This part carries and turns a rotary evaporator's flask, and leads its vapour to the condenser. Distances run back from the large end of the flask joint.

- Flask: 29/32 socket (29.2 mm, 32 long, taper 1:10). It weighs 2.5 N and carries 15 N, centred 129 mm ahead, sloping 14° to 43°.
- Push-off ring: 30.6 mm opening, at 1.5 to 4.5.
- Collet: 20 mm bore, at 26.5 to 60. A bead inside it, 0.45 mm high at 42 to 44.5, must set the tube's depth.
- Clamp ring: 21.2 mm hole, front face at 26; it screws 13 mm forward to release.
- Seal: PTFE lip, 19.8 mm bore, at 126 to 132; entered from the flask side.
- Condenser: 24 mm entry at 132; column, 77 mm bore, its axis crossed at 222. The tube opens inside it.
- Drive: 250 rpm, 840 N mm.
- 10 mbar, hot solvents; removed by hand for washing.
- 800 a year.

Hot solvent vapour and a standard ground joint both point to borosilicate glass. The tube is worked on a glass lathe and annealed, then its cone and shank are ground.

The shank is 20 mm outside and 15.4 inside. Bending is worst where it leaves the collet, at the flattest angle: 17.5 × 0.97 × 155 = 2,630 N mm, or 5.2 MPa. I allow 7.

A groove 0.5 mm deep takes the collet's bead. Its flank toward the flask is steep and stops the tube at the right depth. The other flank is gentle, so a pull frees it. The groove lies inside the collet, where the bending is already falling.

The tube stays slim up to 14 mm behind the joint. The clamp ring's hole is 1.2 mm wider than the tube and meets the widening 1 mm further on, which just leaves the ring its 13 mm of travel. The tube widens to 29.2 mm and passes through the push-off ring.

The rear end tapers to 18.6 mm to open the seal's lip without cutting it. It lies 236 mm back, inside the column.

The part in CadQuery (millimetres):

```python
"""Vapour tube. z runs along its axis toward the flask; the joint's large end lies at z = 52, so a place d back from it is at z = 52 - d."""

import cadquery as cq

TUBE_D = 20
BEAD_Z = (7.5, 10)
BEAD_DEPTH = 0.5
CONE_Z, CONE_D, CONE_L = 52, 29.2, 32  # NS 29/32, taper 1:10


def filled(profile):
    """An open profile, closed to the axis and revolved."""
    points = [(0, profile[0][1]), *profile, (0, profile[-1][1])]
    return cq.Workplane("XZ").polyline(points).close().revolve(360, (0, 0), (0, 1))


def ring(z):
    """The circular edge centred on the axis at height z."""
    return cq.selectors.NearestToPointSelector((0, 0, z))


r, tip, end = CONE_D / 2, (CONE_D - CONE_L / 10) / 2, CONE_Z + CONE_L
shank, (z0, z1) = TUBE_D / 2, BEAD_Z
groove = [(shank, z0 - 1), (shank - BEAD_DEPTH, z0), (shank - BEAD_DEPTH, z1), (shank, z1 + 0.3)]  # its steep flank sets the depth

outer = filled([(shank - 0.7, -184), (shank, -181), *groove, (shank, 38), (r, 46), (r, CONE_Z), (tip, end)])
outer = outer.edges(ring(46)).fillet(4)

inner = filled([(7.7, -185), (7.7, 39), (12.2, 47), (10.8, end + 1)])
inner = inner.edges(ring(39)).fillet(4)
inner = inner.edges(ring(47)).fillet(3)

result = outer.cut(inner)
```
